The first reduction in a wire cutter's greased gearbox needs a large wheel, driven by a 17-tooth pinion of module 1 and 20° at 46.5 mm centre distance, and turning its own shaft with up to 45.5 N m at a stall. That shaft has a ground seat of 20.02 mm, 15 mm long, with a 6 × 6 × 12 mm key in its middle; from the shoulder where the seat begins, which is solid to 27.5 mm across, the pinion's teeth span 2.5 to 15.5 mm, the housing's joint face is at 2 mm and its floor at 16 mm. Around the shaft the housing leaves a radius of 40 mm between those two faces but only 27 mm before the joint, and the works builds 400 gearboxes a year.

A centre distance of 46.5 mm with a 17-tooth pinion gives 76 teeth and an outside diameter of 78 mm, 1 mm clear of the housing all round.

The wheel can't start its teeth at the shaft's shoulder, because the housing there is only 27 mm in radius. A nose 27 mm across and 3 mm long bears on the shoulder and holds the teeth 1 mm past the joint face. They are 12 mm wide and end 1 mm before the floor.

At a stall the teeth carry 45.5 / 0.038 = 1.2 kN, or 100 N per millimetre of width. I turn the blank from 16MnCr5, hob it on its bore and case-harden it. The bore is ground afterwards, since hardening moves it.

A 20 mm bore on the 20.02 mm seat makes a press fit, which helps the short key. The nose also lengthens the bore to 15 mm, but its ring is open at the keyway, so the press fit grips mainly on the 12 mm under the teeth. A 0.5 mm chamfer at the nose end starts the wheel squarely on the shaft.

A closed nose would be too thin over the keyway: 13.5 - 12.8 leaves 0.7 mm, and only 0.45 mm at the keyway's corners. Case-hardening makes such a wall brittle nearly right through, and the press fit can then crack it. So the keyway is open outward through the nose, by a slot 6 mm wide and 3 mm deep from the nose's end, milled before hardening. The key loses no bearing by it, since its straight sides lie 4.5 to 10.5 mm from the shoulder, under the teeth.

The part in CadQuery (millimetres):

```python
"""Counter gear."""

import math
import cadquery as cq


def polar(radius, angle):
    return radius * math.cos(math.radians(angle)), radius * math.sin(math.radians(angle))


EDGE = 0.5  # chamfer on turned edges and at the mouth of a seat
ROOT_R, RELIEF_R = 1, 0.5  # in the corners of hardened pieces: at a hub, and where another piece seats
KEY_DEPTH = {3: (1.8, 1.4), 4: (2.5, 1.8), 5: (3, 2.3), 6: (3.5, 2.8)}  # DIN 6885: in the shaft, in the hub
MODULE, PRESSURE_ANGLE, BACKLASH = 1, 20, 0.06
SPUR_TEETH = 76
TRAIN_X = (-21.5, -6.5)
SPUR_X = (-3, 9)
SPUR_BORE = 20
SPUR_NOSE = 27
SPUR_KEY = 6


def span(size, middle=0):
    return middle - size / 2, middle + size / 2


def mid(ends):
    return (ends[0] + ends[1]) / 2


def size(ends):
    return abs(ends[1] - ends[0])


def keyway(diameter, key, length):
    """From the axis toward +x."""
    return (
        cq.Workplane("XY")
        .box(diameter / 2 + KEY_DEPTH[key][1], key, length, centered=(False, True, False))
        .edges("|Z and >X")
        .fillet(RELIEF_R)
    )


def spur_teeth(teeth, ends, module=MODULE):
    """Involute teeth about z, one of them on +x."""
    alpha, pitch = math.radians(PRESSURE_ANGLE), module * teeth / 2
    base, tip = pitch * math.cos(alpha), pitch + module
    root = tip - 2.25 * module
    middle = mid((root, tip))

    def half_gap(radius):
        roll = math.acos(base / radius)
        half_tooth = (math.pi / 2 - BACKLASH / module) / teeth + math.tan(alpha) - alpha - math.tan(roll) + roll
        return math.degrees(math.pi / teeth - half_tooth)

    step = 360 / teeth
    outline = cq.Workplane("XY", origin=(0, 0, ends[0])).moveTo(*polar(tip, step / 2 - half_gap(tip)))
    for i in range(teeth):
        gap = (i + 0.5) * step
        outline = (
            outline
            .threePointArc(polar(middle, gap - half_gap(middle)), polar(root, gap - half_gap(root)))
            .threePointArc(polar(root, gap), polar(root, gap + half_gap(root)))
            .threePointArc(polar(middle, gap + half_gap(middle)), polar(tip, gap + half_gap(tip)))
            .threePointArc(polar(tip, gap + step / 2), polar(tip, gap + step - half_gap(tip)))
        )
    return outline.close().extrude(size(ends))


COUNTER_FACE = span(size(TRAIN_X) + 1, mid(TRAIN_X))
SPUR_SEAT = (COUNTER_FACE[1], SPUR_X[1])

width = size(SPUR_SEAT)
shoulder = width - size(SPUR_X)

gear = spur_teeth(SPUR_TEETH, (shoulder, width))
gear = gear.union(cq.Workplane("XY").circle(SPUR_NOSE / 2).extrude(width))

# the corner between the nose and the toothed disc
reach = SPUR_NOSE / 2 + 0.5
gear = gear.edges(
    cq.selectors.BoxSelector((-reach, -reach, shoulder - 0.1), (reach, reach, shoulder + 0.1), boundingbox=True)
).fillet(ROOT_R)

gear = gear.cut(cq.Workplane("XY").circle(SPUR_BORE / 2).extrude(width))
gear = gear.faces("<Z").edges(cq.selectors.RadiusNthSelector(0)).chamfer(EDGE)
gear = gear.cut(keyway(SPUR_BORE, SPUR_KEY, width))  # DIN 6885
gear = gear.cut(keyway(SPUR_NOSE, SPUR_KEY, shoulder))  # open through the nose, where a hardened wall of 0.7 could crack

result = gear
```
